A belt pulley outside a robot's wrist joint has to turn the wave generator of a reducer inside it. Design the shaft between them. Datum: the reducer's mounting face; outward is positive.

- Wave generator: bore 8 with a 2 mm keyway, from −9 to −1.5; its set screw bears on the key at −5.5.
- Two ball bearings, 8 mm bore: −1.5 to 3.5 and 13 to 18. Their rings are bonded on.
- Lip seal for Ø8: 4.5 to 8.5.
- Pulley: bore 8 with a 2 mm keyway, 18 to 33; belt's middle at 26, where its set screw bears on the key.
- Screw heads inside the reducer begin at −12, and the belt cover at 36.8.
- Peak torque 0.85 N m; belt pull 100 N; 4,800 rpm, reversing.
- Grease on the inner side, dry outside.

200 pieces a year.

Everything on this shaft has an 8 mm bore, so it is one plain diameter without shoulders, turned from C45: 7.98 mm, which lets rings and hubs slide on. It is 45.5 long, from −11.5 to 34, and so clears the screw heads by half a millimetre and the cover by 2.8.

The belt pulls 10.5 mm outside the middle of the outer bearing: 100 × 10.5 / (π × 8³ / 32) = 21 MPa. Torque adds 8 MPa of shear. C45 needs no hardening for that.

Two milled seats, 8 long and 1.2 deep, take 2 × 2 mm keys. One lies under the wave generator, the other right under the belt's middle. Each key carries 0.85 / 0.004 = 210 N, which is about 30 MPa on the seat's side. Neither seat reaches the seal's track. But a track that is only turned, in soft C45, won't keep the grease in: the lip runs on it at π × 0.008 × 80 = 2 m/s and wears a groove, and turning marks pump grease out in one of the two directions. So the shaft is induction-hardened from 4 to 12, to at least 45 HRC, and then plunge-ground there to 7.98 mm and Ra 0.2 to 0.8 µm. The lathe leaves that stretch 0.2 mm thicker for the wheel. Both ends are chamfered by 0.4 mm to spare the lip. On its way in, the lip must also cross one of the key seats, whose edges would cut it: a thin sleeve in the seal carries it across, and the outer bearing goes on afterwards.

The model, in build123d:

```python
"""J5 shaft. z = 0 is its inner end, 11.5 inside the reducer's mounting face; +z points outward."""

import math
from typing import NamedTuple
from build123d import *

PITCH = {2: 0.4, 3: 0.5, 4: 0.7, 5: 0.8, 6: 1, 8: 1.25, 10: 1.5, 12: 1.75, 16: 1.5}  # M16 is a fine thread
TAP_DRILL = {2: 1.6, 3: 2.5, 4: 3.3, 5: 4.2, 6: 5, 8: 6.8, 10: 8.5, 12: 10.2, 16: 14.5}
POINT = 140  # drills' point angle
SLIP = 0.02


class Holes(NamedTuple):
    """Like holes that go into a face. kind: "drill", "tap" (d is the thread), "ream" or "flat" (a counterbore)."""
    face: Plane
    at: list
    d: float
    depth: float
    kind: str = "drill"
    through: bool = False

    @property
    def drilled(self):
        """How deep the drill's full diameter goes."""
        return self.depth + (0 if self.through else {"tap": 3 * PITCH.get(self.d, 0), "ream": 2}.get(self.kind, 0))

    def places(self, lift=0):
        return [Location(self.face) * Pos(u, v, lift) for u, v in self.at]


def side(x, way, y=0, z=0):
    """A face that looks along x; on it, u is way * y and v is z."""
    return Plane((x, y, z), x_dir=(0, way, 0), z_dir=(way, 0, 0))


def level(z, way=1, x=0, y=0):
    """A face that looks up or down; on it, u is x and v is way * y."""
    return Plane((x, y, z), x_dir=(1, 0, 0), z_dir=(0, 0, way))


def outline(points, on=Plane.XY):
    """A sketch through points (u, v), or (u, v, radius) for a rounded corner."""
    with BuildSketch() as sketch:
        with BuildLine():
            Polyline(*[p[:2] for p in points], close=True)
        make_face()
        for p in points:
            if len(p) > 2:
                fillet(sketch.vertices().sort_by_distance((p[0], p[1], 0))[0], p[2])
    flat = sketch.face()
    return on * (flat if flat.normal_at().Z > 0 else -flat)


def turned(profile, on=Plane.XY, mode=Mode.ADD):
    """Revolves a profile (r, z) about the face's normal."""
    return revolve(outline(profile, Plane(on.origin, on.x_dir, -on.y_dir)), Axis(on.origin, on.z_dir), mode=mode)


def steps(*rounds, bore=0):
    """The profile of a stepped round piece: (d, from, to) for each step."""
    outside = [p for d, a, b in rounds for p in ((d / 2, a), (d / 2, b))]
    return [(bore / 2, rounds[0][1]), *outside, (bore / 2, rounds[-1][2])]


def drill(*patterns):
    for h in patterns:
        r = (TAP_DRILL[h.d] if h.kind == "tap" else h.d - 0.2 * (h.kind == "ream")) / 2
        tip = 0 if h.through or h.kind == "flat" else r / math.tan(math.radians(POINT / 2))
        below = [(0, -h.drilled - tip), (r, -h.drilled), (r, -h.depth)] if h.drilled > h.depth else [(0, -h.depth - tip)]
        tool = Solid.revolve(outline([*below, (h.d / 2, -h.depth), (h.d / 2, 0), (0, 0)], Plane.XZ), 360, Axis.Z)
        add([place * tool for place in h.places()], mode=Mode.SUBTRACT)


def tapped(face, at, thread, depth, through=False):
    return Holes(face, at, thread, depth, "tap", through)


BELT_PITCH = 5
PITCH_LINE = 0.57
FORE_HALF = 86
J5_TEETH = (20, 24)
J6_TEETH = (20, 20)


def set_screw_hole(outside, inside, z, thread):
    """A radial tapped hole on +x."""
    return tapped(side(outside, 1, z=z), [(0, 0)], thread, outside - inside, True)


SHAFT_KEY, SHAFT_KEY_LONG, KEY_SEAT = 2, 8, 1.2  # DIN 6885 A 2 x 2 x 8 in the wrist's shafts
SHAFT_D = 8
SHAFT_TIP_D = 6
NOSE_D = 9.8  # a shoulder that touches only a bearing's inner ring
PULLEY_FLANGE, PULLEY_FACE, GROOVE_D, GROOVE_DEEP = 1.5, 11, 3.2, 2.2  # HTD 5M grooves
PULLEY_LONG = PULLEY_FLANGE + PULLEY_FACE


def pulley_r(teeth):
    return round(teeth * BELT_PITCH / 2 / math.pi - PITCH_LINE, 2)


class Pulley(NamedTuple):
    """A toothed pulley with a flange at z = 0."""
    teeth: int
    bore: float
    key: int = 0
    nose: float = 0

    @property
    def profile(self):
        nose = [(NOSE_D, PULLEY_LONG, PULLEY_LONG + self.nose)] if self.nose else []
        return steps((2 * round(pulley_r(self.teeth) + 2.5), 0, PULLEY_FLANGE), (2 * pulley_r(self.teeth), PULLEY_FLANGE, PULLEY_LONG), *nose, bore=self.bore)

    @property
    def screw(self):
        return set_screw_hole(pulley_r(self.teeth), self.bore / 2 - 1, PULLEY_FLANGE + PULLEY_FACE / 2, 4)

    def cut_grooves(self):
        r = pulley_r(self.teeth)
        with BuildSketch(level(PULLEY_FLANGE)) as grooves:
            with PolarLocations(r - GROOVE_DEEP + GROOVE_D / 2 + 1, self.teeth):
                SlotCenterToCenter(2, GROOVE_D)
        extrude(grooves.sketch, PULLEY_FACE, dir=(0, 0, 1), mode=Mode.SUBTRACT)


WRIST_PULLEY, J6_PULLEY = (Pulley(teeth[1], SHAFT_D, SHAFT_KEY, 2.5) for teeth in (J5_TEETH, J6_TEETH))


class Shaft(NamedTuple):
    """A wrist shaft from z = 0 up: its length, that of a thinner tip at z = 0, the middle of a key on +x at each end, and a thread in its upper end."""
    length: float
    tip: float
    keys: tuple
    thread: int = 0

    @property
    def end_taps(self):
        return [tapped(level(self.length), [(0, 0)], self.thread, 3 * self.thread)] if self.thread else []

    @property
    def profile(self):
        r, tip = ((d - SLIP) / 2 for d in (SHAFT_D, SHAFT_TIP_D if self.tip else SHAFT_D))
        shoulder = [(tip, self.tip), (r, self.tip)] if self.tip else []
        return [(0, 0), (tip - 0.4, 0), (tip, 0.4), *shoulder, (r, self.length - 0.4), (r - 0.4, self.length), (0, self.length)]

    def key_floor(self, z):
        return side((SHAFT_TIP_D if z < self.tip else SHAFT_D) / 2 - KEY_SEAT, 1, z=z)


BELT_INNER = FORE_HALF + WRIST_PULLEY.nose
SHAFT_END = BELT_INNER + PULLEY_LONG + 1
J5_SHAFT = Shaft(SHAFT_END - 56.5, 0, (5.5, 37.5))  # the seal's track, z = 15.5 to 23.5, is induction-hardened to at least 45 HRC, then plunge-ground to Ra 0.2 to 0.8


def key_outline(on, play=0):
    return on * slot(SHAFT_KEY_LONG - SHAFT_KEY, SHAFT_KEY - play, 0, 0, 90)


def slot(length, wide, u, v, angle=0):
    with BuildSketch() as sketch:
        with Locations((u, v)):
            SlotCenterToCenter(length, wide, rotation=angle)
    return sketch.face()


spec = J5_SHAFT

with BuildPart() as shaft:
    turned(spec.profile)
    for z in spec.keys:
        extrude(key_outline(spec.key_floor(z)), SHAFT_KEY, dir=(1, 0, 0), mode=Mode.SUBTRACT)
    drill(*spec.end_taps)

result = shaft.part
```
